Please design the bracket that holds an air cylinder by its front end to a cast frame, and carries the screw that stops the slide.

Datum: the centre of the cylinder's front face, with the rod pointing forward.

- Cylinder: ISO 15552, bore 32. Collar 30 mm, 18 mm long; four M6 on a 32.5 mm square.
- Frame: a flat seat 27 mm to one side of the axis. Its slot will be milled 0.1 mm wider than your part, and runs from 42.5 mm below the axis to 60.5 mm above. Two 6.6 mm holes lie on its midline, 29 mm below and 47 mm above.
- Stop screw: M10, parallel to the rod, 8 mm towards the frame and 33 mm up.
- Room: the rod's nut returns to 28.9 mm ahead of the datum; a carriage passes 31 mm from the axis, opposite the frame; its rail blocks pass 39 mm below the axis and 57 mm above.

The cylinder pushes or pulls with up to 560 N. Oily, 300 a year.

One block does all three jobs, so the pull of the cylinder against the stop closes inside it and does not go through the frame.

I mill it from C45 and blacken it, as steel holds the M10 stop thread well. It is 16 mm thick: the 18 mm collar passes right through and centres the cylinder, and the rod's nut keeps its room. Four 6.6 mm holes take the cylinder's screws from the front.

The foot fits the frame's slot, whose sides take the push. Tipping is left to two M6 screws: 560 N x 27 / 8 = 1.9 kN, shared by both, which is modest for M6. Their threads are 13 mm deep. The block runs from 37 mm below the axis to 55 mm above, which surrounds them and stays 2 mm clear of the rail blocks.

CAD program (CadQuery, mm):

```python
"""Cylinder bracket. Origin in the middle of the ISO 15552 front face."""

import cadquery as cq

CYLINDER_SCREWS = 32.5
CYLINDER_COLLAR = 30
BRACKET_T, BRACKET_FRONT, BRACKET_FOOT, BRACKET_DOWN, BRACKET_UP = 16, 26, 27, 37, 55  # from the cylinder's axis
BRACKET_SCREW_UPS = (-29, 47)
STOP_BACK, STOP_UP = 8, 33  # stop screws from the cylinder's axis
PITCH = {3: 0.5, 4: 0.7, 5: 0.8, 6: 1, 8: 1.25, 10: 1.5, 12: 1.75}
CORE = {4: 3.3, 5: 4.2, 6: 5, 8: 6.8, 10: 8.5, 12: 10.2}
CLEAR = {3: 3.4, 4: 4.5, 5: 5.5, 6: 6.6, 8: 9}


def tapped(points, d, depth):
    """A blind thread; the tap drill goes three pitches deeper."""
    return points.cboreHole(CORE[d], d, depth, depth + 3 * PITCH[d])


bracket = (
    cq.Workplane(origin=(-BRACKET_T, -BRACKET_FRONT, -BRACKET_DOWN))
    .box(BRACKET_T, BRACKET_FRONT + BRACKET_FOOT, BRACKET_DOWN + BRACKET_UP, centered=False)
    .edges("|X and <Y")
    .chamfer(10)
    .copyWorkplane(cq.Workplane("YZ"))
    .pushPoints([(0, 0)])
    .hole(CYLINDER_COLLAR)
    .rarray(CYLINDER_SCREWS, CYLINDER_SCREWS, 2, 2)
    .hole(CLEAR[6])
    .pushPoints([(STOP_BACK, STOP_UP)])
    .hole(10)  # M10 for the back stop
)
foot_screws = bracket.copyWorkplane(
    cq.Workplane("ZX", origin=(-BRACKET_T / 2, BRACKET_FOOT, 0))
).pushPoints([(up, 0) for up in BRACKET_SCREW_UPS])

result = tapped(foot_screws, 6, 13)
```
